The outer side of a crawler's left track needs a cover over its screw heads. It also carries a foam float and takes the blow when the machine hits a wall.

Datum: front keyhole of the track plate, at the plate's outer face.

- Keyholes: the second is 187 mm aft. Slots 9.5 mm wide, with 14 mm entries 8 mm ahead; plate 4 mm thick.
- A 5.5 mm hole lies 130 aft and 16 below, for an M5 screw from behind.
- Screw heads stand up to 5 mm proud.
- The float's flat back lies 14 mm out. Forward of a line 22 mm ahead of the datum it is cut back another 18 mm.
- Pads run out to 11 mm from the plate. Their backs pass 32.5 mm from axles about 50 ahead and 248 aft, both 17.5 below. The front axle moves 4 aft.
- Blow: 210 N aft on the nose, 23 mm out.
- Wet; 20 a year.

With 20 a year and headed studs, bosses and a hollow nose in one piece, powder printing in PA12 needs no tool. Paint seals the surface.

The body is a tray 14 mm deep with 2.5 mm walls, open toward the plate, so 5 mm screw heads fit inside. Its outline stays within the pads' path. Only beyond the pads does the nose reach further forward: it is 18 mm thick, reaches into the float's cut-back and has a rounded front.

Two studs with 9 mm necks and 13 mm heads enter the keyholes and slide aft, so the blow seats them. Even if one stud takes all 210 N at mid-plate, that is 0.42 N m, or 6 MPa in its neck. The offset of 23 mm adds a couple of 4.8 N m, which pulls one head with only 26 N. Behind each stud a boss flares from 16 to 30 mm to spread the load into the skin.

A third boss takes a headed M5 insert for the screw that locks the slide.

The part in CadQuery (millimetres):

```python
"""Left guard. x runs aft, y up and z outward from the track plate's outer face; the front keyhole lies at (44, 62, 0)."""

import cadquery as cq

LINK_H = 12
TAB_HEIGHT = 8
PAD_CROWN = 12
TRACK_Y, TRACK_GAP, PLATE_T = 208, 40, 4
OUTER_Y = TRACK_Y + TRACK_GAP / 2 + PLATE_T
BEAM_X = (130, 262)
WHEEL_D = 37
WHEEL_R = (WHEEL_D + LINK_H) / 2  # to the line of the pins
AXLE_Z = WHEEL_R + TAB_HEIGHT + PAD_CROWN
SIDE_FLOAT_Y = 246
REBATE_X = 22
REBATE_DEPTH = 18
GUARD_NOSE, GUARD_TOP, GUARD_FOOT, GUARD_FRONT, GUARD_TAIL, GUARD_SHOULDER, GUARD_WALL = (-18, 50, 21), 82, 24, -29, 280, 90, 2.5
GUARD_STUDS = [(44, 62), (231, 62)]
GUARD_SCREW = (174, 46)
STUD_NECK = 9
STUD_HEAD = 13
STUD_HEAD_T = 3
GUARD_BOSS = (16, 30)
GUARD_POCKET = (34, 20, 8)
FOOT_INSERT = 7
INSERT_D = 7
INSERT_HEAD = (12, 1)
INSERT_RECESS = 12.3


def outline(points, height):
    """A prism on a closed outline; the third number rounds that corner."""
    body = cq.Workplane("XY").polyline([(x, y) for x, y, _ in points]).close().extrude(height)
    for x, y, radius in points:
        body = body.edges(cq.selectors.NearestToPointSelector((x, y, height / 2))).fillet(radius)
    return body


deep, (nose_x, nose_z, nose_r) = SIDE_FLOAT_Y - OUTER_Y, GUARD_NOSE
tray = outline([(GUARD_FRONT, GUARD_FOOT, 18), (GUARD_TAIL, GUARD_FOOT, 5), (GUARD_TAIL, AXLE_Z + 12, 10), (BEAM_X[1], GUARD_TOP, 10), (GUARD_SHOULDER, GUARD_TOP, 20), (GUARD_FRONT, AXLE_Z + 12, 14)], deep)
part = tray.faces("<Z").shell(-GUARD_WALL)

for x, z in [*GUARD_STUDS, GUARD_SCREW]:
    boss = cq.Solid.makeCone(GUARD_BOSS[0] / 2, GUARD_BOSS[1] / 2, deep - GUARD_WALL, cq.Vector(x, z, 0))
    part = part.union(cq.Workplane(obj=boss).intersect(tray))

nose = (
    cq.Workplane("XY", origin=(0, 0, deep))
    .moveTo(REBATE_X - 0.5, nose_z - nose_r)
    .lineTo(nose_x, nose_z - nose_r)
    .threePointArc((nose_x - nose_r, nose_z), (nose_x, nose_z + nose_r))
    .lineTo(REBATE_X - 0.5, nose_z + nose_r)
    .close()
    .extrude(REBATE_DEPTH)
)
length, width, radius = GUARD_POCKET
pocket = (
    cq.Workplane("XY", origin=(nose_x + nose_r / 2, AXLE_Z + 2, deep - GUARD_WALL))
    .rect(length, width)
    .extrude(REBATE_DEPTH)
    .edges("|Z")
    .fillet(radius)
)
part = part.union(nose).cut(pocket)

neck = PLATE_T + 0.3
for x, z in GUARD_STUDS:
    stud = (
        cq.Workplane("XZ", origin=(x, z, 0))
        .polyline([
            (0, 0),
            (STUD_NECK / 2, 0),
            (STUD_NECK / 2, -neck),
            (STUD_HEAD / 2, -neck),
            (STUD_HEAD / 2 - 1, -neck - STUD_HEAD_T),
            (0, -neck - STUD_HEAD_T),
        ])
        .close()
        .revolve(360, (0, 0), (0, 1))
    )
    part = part.union(stud)

screw = cq.Workplane("XY", origin=(*GUARD_SCREW, 0))
part = part.cut(screw.circle(INSERT_D / 2).extrude(FOOT_INSERT + 2.5))
recess = cq.Workplane("XY", origin=(*GUARD_SCREW, 0)).circle(INSERT_RECESS / 2).extrude(INSERT_HEAD[1])
part = part.cut(recess)

result = part
```
